Where a servo's flat lead leaves the case, something must take tugs of 15 N before they reach the solder, and stop the lead from kinking at the wall. The lead has three PVC-covered wires of 1.15 mm side by side, joined by a thin web.

Take the lead's axis at the outer face of the end wall as origin. The wall is 1 mm thick. Its notch is 4.7 mm wide at the foot, narrows slightly upward, and runs from 2.1 mm below the axis to 1.2 mm above. The notch is open at the bottom until a cover closes it. Inside, a circuit board begins 2.4 mm behind the wall's outer face. Outside there is free space. Dust should stay out. It is needed 100,000 times a year.

A loose grommet would let the lead slide through it, so this one is moulded straight onto the lead, in a thermoplastic rubber that fuses to PVC. No clamp or knot is needed.

A flange on each side of the wall, 6.6 mm wide and 1 mm thick, passes a pull or a push on to the case. The gap between them is 1.1 mm for the 1 mm wall. The inner flange ends 2.1 mm behind the outer face, just short of the board.

The neck follows the notch's tapered outline but is 0.3 mm larger, so the closing cover squeezes it and fills the gap against dust. The foot of both flanges is level with the notch's open edge, where the cover lands.

Outside, a soft sleeve of 4.7 x 2.4 mm follows the lead for 6.4 mm and spreads the bend. It ends in a slightly thicker, rounded bead.

The model, in build123d:

```python
"""Strain relief. Moulded onto the lead, in a grade that fuses to its PVC. Its origin is where the lead's axis leaves the end wall."""

from build123d import *

WALL = 1
SLIP = 0.1  # play of the wall between the two flanges, in all
Z_LOWER_SEAM = 2.6
WIRE_D, Z_LEAD = 1.15, 4.7
RELIEF_W, RELIEF_H, RELIEF_OUT, RELIEF_BEAD = 4.7, 2.4, 6.4, (0.12, 1.8)
RELIEF_FLANGE = (1, 6.6)  # thickness and width
RELIEF_SQUEEZE = 0.3  # by which its neck is larger than the case's notch
LEAD_WEB = 0.6


def relief_notch(x, grow=0):
    """Section of the notch in the end wall that holds the strain relief."""
    with BuildSketch(Plane.YZ.offset(x)) as notch:
        with Locations((0, Z_LOWER_SEAM)):
            Trapezoid(RELIEF_W + grow, Z_LEAD + RELIEF_H / 2 - Z_LOWER_SEAM + grow, 87, align=(Align.CENTER, Align.MIN))
    return notch.sketch


def lead_in_relief(past=0):
    """The stretch of the flat lead that the strain relief is moulded onto, and so much more at each end."""
    back = WALL + RELIEF_FLANGE[0] + SLIP + past
    with BuildPart() as lead:
        with BuildSketch(Plane.YZ.offset(-back)):
            with GridLocations(WIRE_D, 0, 3, 1):
                Circle(WIRE_D / 2)
            Rectangle(2 * WIRE_D, LEAD_WEB)
        extrude(amount=back + RELIEF_OUT + past)
    return lead.part


thick, wide = RELIEF_FLANGE
low = Z_LOWER_SEAM - Z_LEAD
with BuildPart() as relief:
    with BuildSketch(Plane.YZ):
        RectangleRounded(RELIEF_W, RELIEF_H, 0.8)
    extrude(amount=RELIEF_OUT - RELIEF_BEAD[1])
    with BuildSketch(Plane.YZ.offset(RELIEF_OUT)):
        RectangleRounded(RELIEF_W + 2 * RELIEF_BEAD[0], RELIEF_H + 2 * RELIEF_BEAD[0], 0.9)
    extrude(amount=-RELIEF_BEAD[1])
    fillet(relief.faces().sort_by(Axis.X)[-1].edges(), 0.35)
    for x in (0, -WALL - thick - SLIP):  # a flange on each side of the wall
        with BuildSketch(Plane.YZ.offset(x)):
            RectangleRounded(wide, -2 * low, 0.5)
        extrude(amount=thick)
    extrude(relief_notch(0, RELIEF_SQUEEZE).moved(Location((0, 0, -Z_LEAD))), -WALL - SLIP)
    add(lead_in_relief(), mode=Mode.SUBTRACT)

result = relief.part
```
